The telescopic top of a plastering machine is raised by a lead screw. This long member passes the thrust from the travelling nut up to the top beam. Heights are from the nut's shoulder.

- Below: the nut's threaded spigot, M25 × 1, 20 mm long, enters it. The shoulder takes the thrust.
- Above: the beam's seat stands at 1,959 mm. A 23.7 mm spigot, 32 mm long, enters from it, and an M8 bolt crosses 16 mm below the seat.
- Inside: when lowered, the 20 mm screw and its 23.6 mm guide disc reach 828 mm up.
- Outside: it slides in a plastic bush of 28.3 mm bore. Fully raised, the bush's top is at 784 mm.
- Thrust: 3,700 N, 4,000 N if blocked. Travel 800 mm at 20 mm/s.
- It is splashed with mortar where it leaves the bush.

150 a year.

It has to be hollow for the screw and smooth for the bush, so a drawn tube does both. A 28 × 2 tube leaves a 24 mm bore, just clear of the guide disc.

Buckling is the case to check. Fully raised, 1,175 mm stands free above the bush. With both ends pinned it would buckle at π² × 200,000 × 13,900 / 1,175² = 19.9 kN, about five times the blocked load. Fully lowered, a longer piece, 1,584 mm, lies between the nut's shoulder and the bush's top; the same sum gives 10.9 kN there, still 2.7 times the blocked load. Crushing is mild: the thread is cut straight into the 24 mm bore and its roots reach 25 mm, which leaves 125 mm², so 4,000 N gives 32 MPa on the end face.

I saw it to 1,959 mm. The thread runs 22 mm deep, 2 mm more than the spigot, so that the nut's shoulder closes on the end and the thread carries no thrust. A 9 mm hole crosses the top for the bolt. I choose 304 because plating or paint would be scraped off by the bush and the grit on it.

CAD program (build123d, mm):

```python
"""Jack rod."""

from build123d import *

LEFT = (-1, 0, 0)
UP = (0, 0, 1)
BASE = (Align.CENTER, Align.CENTER, Align.MIN)
WALL = 2  # wall of the rod's tube
THICK = 6
HEAVY = 8
CLEAR = {3: 3.4, 4: 4.5, 5: 5.5, 6: 6.6, 8: 9, 10: 11}
EXTEND_DOWN = -500
DECK_Z = 200
JACK_BASE = DECK_Z + HEAVY
JACK_CASE_H = 64
JACK_FOOT_Z = JACK_BASE + JACK_CASE_H
FOOT_LEDGE = 25
ROD_D = 28
NUT_FLANGE = 45
NUT_SPIGOT = 20
NUT_THREAD = 25
NUT_Z = JACK_FOOT_Z + FOOT_LEDGE - EXTEND_DOWN
SEAT_BOLT = 16
BEAM = 40
BEAM_TOP = 2847
BEAM_BOTTOM = BEAM_TOP - BEAM
ROD_TOP = BEAM_BOTTOM - THICK


def rod(d, length, way, *spots, mode=Mode.ADD):
    """Round stock or a boss, from each spot along way."""
    with Locations(*[Plane(spot, z_dir=way) for spot in spots]):
        Cylinder(d / 2, length, align=BASE, mode=mode)


def drill(d, depth, way, *spots):
    rod(d, depth, way, *spots, mode=Mode.SUBTRACT)


def round_tube(d, wall, length):
    rod(d, length, UP, (0, 0, 0))
    drill(d - 2 * wall, length, UP, (0, 0, 0))


foot = NUT_Z + NUT_FLANGE
with BuildPart() as p:
    round_tube(ROD_D, WALL, ROD_TOP - foot)
    drill(NUT_THREAD, NUT_SPIGOT + 2, UP, (0, 0, 0))  # M25 x 1
    drill(CLEAR[8], ROD_D, LEFT, (ROD_D / 2, 0, ROD_TOP - SEAT_BOLT - foot))

result = p.part
```
